This is the track of a belt-driven linear module; three make up one gantry. Positions are from the middle of its underside.
- Hold two 6 mm guide rods 23 mm either side, 44 mm up. Rollers run outside them, to within 25 mm of the middle.
- Allow 255 mm of travel for a 129 mm carriage, plus an 8 mm stop at each end.
- Clear a 25 mm belt: its upper run has clamps 29.8 mm wide reaching down to 40.5 mm, and its return run lies 19.9 to 23.7 mm up.
- Each end takes a housing on M4 screws at (±19, 34.5) and (0, 5.5), with 3 mm dowels at (±21.5, 21.5).
- Accessories use slot nuts: M5 underneath at ±12.5 mm, M4 and M3 in the sides at 5.5 and 28 mm. The M5 nuts must go in after the ends are closed.
- Loads: 600 N end to end from the belt; 300 N midway between supports 324 mm apart.
- 1,500 a year.

Travel, carriage and stops add up to 400 mm. The rod seats, slots, belt passages and screw ports all run lengthwise, so one extrusion in 6063-T6 forms them, and 1,500 a year pay for its die.

The rods slide into grooves that wrap slightly more than half of them, and the lips are then rolled shut. Beside the rods the section narrows to 23.6 mm from the middle, 1.4 mm inside the rollers. A trough 31 mm wide, with its floor at 39.5 mm, leaves the belt clamps 0.6 mm each side and 1 mm below. The return run passes through the hollow, sheltered from falling dust; the hollow is 37.4 mm wide there.

Walls are mostly 1.4 mm, thicker around the end screws and dowels. The end threads are 10 mm deep. A 20 mm gap in the middle of each bottom slot lets M5 nuts drop in with both housings fitted.

The part in CadQuery (millimetres):

```python
"""Profile."""

import cadquery as cq

PITCH = {3: 0.5, 4: 0.7, 5: 0.8, 6: 1.0}
RAIL_L, RAIL_W, RAIL_H, RAIL_WALL = 400, 50, 50, 1.4
TROUGH_W, TROUGH_Z = 31, 39.5
ROD_D, ROD_X, ROD_Z = 6, 23, 44
BASE_SLOT_X, NUT_ENTRY = 12.5, 20  # nuts drop in at a gap in the middle of each base slot
FOOT_SLOT_Z, SWITCH_SLOT_Z = 5.5, 28
SLOT = {3: (3.3, 1.2, 5.8, 3.6), 4: (4.3, 1.5, 7.4, 5.5), 5: (5.4, 2, 8.4, 7)}  # by nut: mouth, lip, room, depth
RAIL_PORTS = [(-19, 34.5), (19, 34.5), (0, 5.5)]
RAIL_THREAD = 10
DOWELS = [(-21.5, 21.5), (21.5, 21.5)]
DOWEL_TIGHT = 2.98
DOWEL_DEPTH = 5.5
SIDES = (-1, 1)


def symmetric(half):
    """The corners of an outline from those of its right half, listed upward."""
    return [*half, *[(-x, z) for x, z in reversed(half)]]


def nut_slot(size):
    """The corners of a T-slot, as (along the face, into it)."""
    mouth, lip, room, depth = SLOT[size]
    half = [(-mouth / 2, 0), (-mouth / 2, lip), (-room / 2, lip), (-room / 2, depth)]
    return symmetric(half)


def drilled_hole(diameter, depth):
    return (
        cq.Workplane("XZ")
        .polyline([(0, 0), (diameter / 2, 0), (diameter / 2, -depth), (0, -depth - 0.3 * diameter)])
        .close()
        .revolve()
        .val()
    )


def rail_plane():
    return cq.Workplane("XZ", origin=(0, RAIL_L / 2, 0))


def profile_body():
    side, inner = RAIL_W / 2, RAIL_W / 2 - RAIL_WALL
    slot_side, slot_roof = BASE_SLOT_X - SLOT[5][2] / 2 - RAIL_WALL, SLOT[5][3] + RAIL_WALL
    outside = [
        *[(BASE_SLOT_X + a, d) for a, d in nut_slot(5)],
        (side - 0.5, 0), (side, 0.5),
        *[(side - d, FOOT_SLOT_Z + a) for a, d in nut_slot(4)],
        *[(side - d, SWITCH_SLOT_Z + a) for a, d in nut_slot(3)],
        (side, 35), (22.5, 38), (22.5, 39), (ROD_X + 0.6, ROD_Z - 4), (ROD_X + 0.6, ROD_Z + 4), (22.7, RAIL_H),
        (TROUGH_W / 2 + 0.5, RAIL_H), (TROUGH_W / 2, RAIL_H - 0.5), (TROUGH_W / 2, TROUGH_Z),
    ]
    # The belt returns through this hollow
    hollow = [
        (1.8, 9), (3.5, 7.3), (3.5, RAIL_WALL), (slot_side, RAIL_WALL), (slot_side, slot_roof), (18, slot_roof), (18, 10.6),
        (inner, 10.6), (inner, 18.6), (18.7, 18.6), (18.7, 23), (20, 24.5), (20, 30.5), (TROUGH_W / 2, 32),
        (TROUGH_W / 2, TROUGH_Z - RAIL_WALL),
    ]
    room = rail_plane().polyline(symmetric(hollow)).close().extrude(RAIL_L).edges("|Y").fillet(0.8)
    rods = rail_plane().pushPoints([(s * ROD_X, ROD_Z) for s in SIDES]).circle(ROD_D / 2).extrude(RAIL_L)
    ports = rail_plane().pushPoints(RAIL_PORTS).circle((4 - PITCH[4]) / 2).extrude(RAIL_L)
    body = rail_plane().polyline(symmetric(outside)).close().extrude(RAIL_L)
    return body.cut(room).cut(rods).cut(ports)


profile = profile_body()
dowel_hole = drilled_hole(DOWEL_TIGHT, DOWEL_DEPTH)
for end in SIDES:
    face = cq.Workplane(cq.Plane((0, end * RAIL_L / 2, 0), (-end, 0, 0), (0, end, 0)))
    profile = profile.copyWorkplane(face).pushPoints(RAIL_PORTS).hole(4, RAIL_THREAD)
    profile = profile.copyWorkplane(face).pushPoints(DOWELS).cutEach(lambda loc: dowel_hole.moved(loc), True)

nut_entries = (
    cq.Workplane("XY")
    .pushPoints([(s * BASE_SLOT_X, 0) for s in SIDES])
    .slot2D(NUT_ENTRY, SLOT[5][2], 90)
    .extrude(SLOT[5][1])
)
profile = profile.cut(nut_entries)

result = profile
```
